- Closes the drive end of a motor, holds its front bearing and carries the whole motor on its mounting face.
- Datum: that face; positive into the motor.
- NEMA C-face: pilot 114.3, 4 high; four 3/8-16 holes on 149.2, at 45° and every 90°.
- Bearing: 52 outside, from 8 to 23, pushed toward the drive by an 80 N spring. The shaft through it is 25.
- Motor shell: 165.1 outside, bore 158.5 H7, starting at 34.
- Four M5 bolts come from the far end on a 149 circle, at 25° and every 90°; their tips reach 28.4.
- Stator end turns start at 47.
- Load: a motor of about 30 kg, its centre of mass some 150 behind the face.
- The rotor's air gap is 0.35, so the bearing must be true to the shell. 2,000 a year.

Thirty kilograms at 150 mm make about 45 N m, or some 210 N in each of the upper screws. That is little; stiffness and alignment matter more. Grey iron gives both, and sand casting forms the dished shape.

The outer ring is about 16 mm wide and 34 mm deep to the shell. It holds both sets of threads: the 3/8-16 holes from the front, 17 mm deep, and the M5 holes from behind, 15 mm deep. They lie 20° apart on nearly the same circle, which leaves 26 mm between centres.

A 68 mm hub leaves 8 mm of iron round the bearing, and a shoulder at 8 mm takes the spring's push. Between hub and ring the casting is dished to a web of 10 mm, and of 6 mm outside the pilot, which saves iron.

The bearing's seat and the 158.45 mm spigot for the shell are turned from the same side, so the rotor stays centred. The holes are drilled in a jig.

CAD program (OpenSCAD, mm):

```openscad
// Front shield.

$fn = 96;
TURNED_FN = 360;
eps = 0.01;

PLAY = 0.05;  // comes off each spigot
FRONT_BRG = [25, 52, 15];
SEAT_FIT = 0.01;
C_PILOT = 114.3;
C_PILOT_H = 4;
C_BC = 149.2;
C_THREAD = 9.525;
C_TAP = 17;
C_DRILL = 22;
SHELL_D = 165.1;
REGISTER = 158.5;
SHELL_FROM = 34;
SHIELD_SPIGOT = 5;
TIE_BC = 149;
TIE_TURN = 25;
TIE_D = 5;
TIE_TAP = 15;
SHIELD_T = 8;
FRONT_HUB_D = 68;

// The direction from p to q in the plane.
function way(p, q) = let (d = [q[0] - p[0], q[1] - p[1]]) d / norm(d);

// A closed outline in which each corner [r, z, c] has a chamfer of c.
function eased(points) = let (n = len(points)) [
    for (i = [0 : n - 1])
        let (p = points[i], before = points[(i + n - 1) % n], after = points[(i + 1) % n])
        each len(p) > 2
            ? [for (q = [before, after]) [p[0], p[1]] + p[2] * way(p, q)]
            : [p]
];

// A counterclockwise convex outline in which each corner [u, v, r] has a radius of r.
function outline(points, steps = 24) = let (n = len(points)) [
    for (i = [0 : n - 1])
        let (p = points[i])
        each len(p) > 2
            ? let (
                  u = way(p, points[(i + n - 1) % n]),
                  v = way(p, points[(i + 1) % n]),
                  half = acos(u * v) / 2,
                  corner = [p[0], p[1]],
                  centre = corner + (u + v) / norm(u + v) * p[2] / sin(half),
                  from = corner + u * p[2] / tan(half) - centre,
                  start = atan2(from[1], from[0])
              )
              [for (k = [0 : steps])
                  let (a = start + (180 - 2 * half) * k / steps)
                  centre + p[2] * [cos(a), sin(a)]]
            : [p]
];

// A body of revolution about z.
module turned(points) {
    rotate_extrude($fn = TURNED_FN) polygon(points);
}

function ring_of(circle, count, start = 0) = [
    for (k = [0 : count - 1])
        circle / 2 * [cos(start + 360 * k / count), sin(start + 360 * k / count)]
];

// Holes down from z = 0, with the drill's point and a plain thread at its major diameter.
module drilled(places, d, depth, thread, thread_depth) {
    for (p = places)
        translate([p[0], p[1], 0])
            rotate_extrude()
                polygon([
                    [0, eps], [thread / 2, eps], [thread / 2, -thread_depth], [d / 2, -thread_depth],
                    [d / 2, -depth], [0, -depth - d / 2 * tan(20)]
                ]);
}

C_HOLES = ring_of(C_BC, 4, 45);
TIE_HOLES = ring_of(TIE_BC, 4, TIE_TURN);

SPIGOT_R = (REGISTER - PLAY) / 2;
FRONT_SEAT = (FRONT_BRG[0] + SEAT_FIT) / 2;
FRONT_HUB_TOP = SHIELD_T + FRONT_BRG[2] + 3;
FRONT_TOP = SHELL_FROM + SHIELD_SPIGOT;
FRONT_DISH = [
    [FRONT_HUB_D / 2, FRONT_TOP + 5],
    [FRONT_HUB_D / 2 + 1, SHIELD_T - 2, 5],
    [65, SHIELD_T - 2, 8],
    [67, FRONT_TOP + 5]
];
FRONT_SHIELD = [
    [FRONT_SEAT + 0.3, -C_PILOT_H],
    [(C_PILOT - PLAY) / 2, -C_PILOT_H, 0.8],
    [(C_PILOT - PLAY) / 2, 0],
    [SHELL_D / 2, 0, 1.5],
    [SHELL_D / 2, SHELL_FROM, 0.5],
    [SPIGOT_R, SHELL_FROM],
    [SPIGOT_R, FRONT_TOP, 0.8],
    [50, FRONT_TOP],
    [50, FRONT_HUB_TOP],
    [FRONT_BRG[1] / 2, FRONT_HUB_TOP, 0.8],
    [FRONT_BRG[1] / 2, SHIELD_T],
    [FRONT_BRG[1] / 2 - 3.5, SHIELD_T],
    [FRONT_BRG[1] / 2 - 3.5, SHIELD_T - 2],
    [FRONT_SEAT + 0.3, SHIELD_T - 2]
];

module shield() {
    difference() {
        turned(eased(FRONT_SHIELD));
        turned(outline(FRONT_DISH));
        rotate([180, 0, 0])
            drilled(C_HOLES, 8, C_DRILL, C_THREAD, C_TAP);
        translate([0, 0, FRONT_TOP])
            drilled(TIE_HOLES, 4.2, TIE_TAP + 3, TIE_D, TIE_TAP);
    }
}

shield();
```
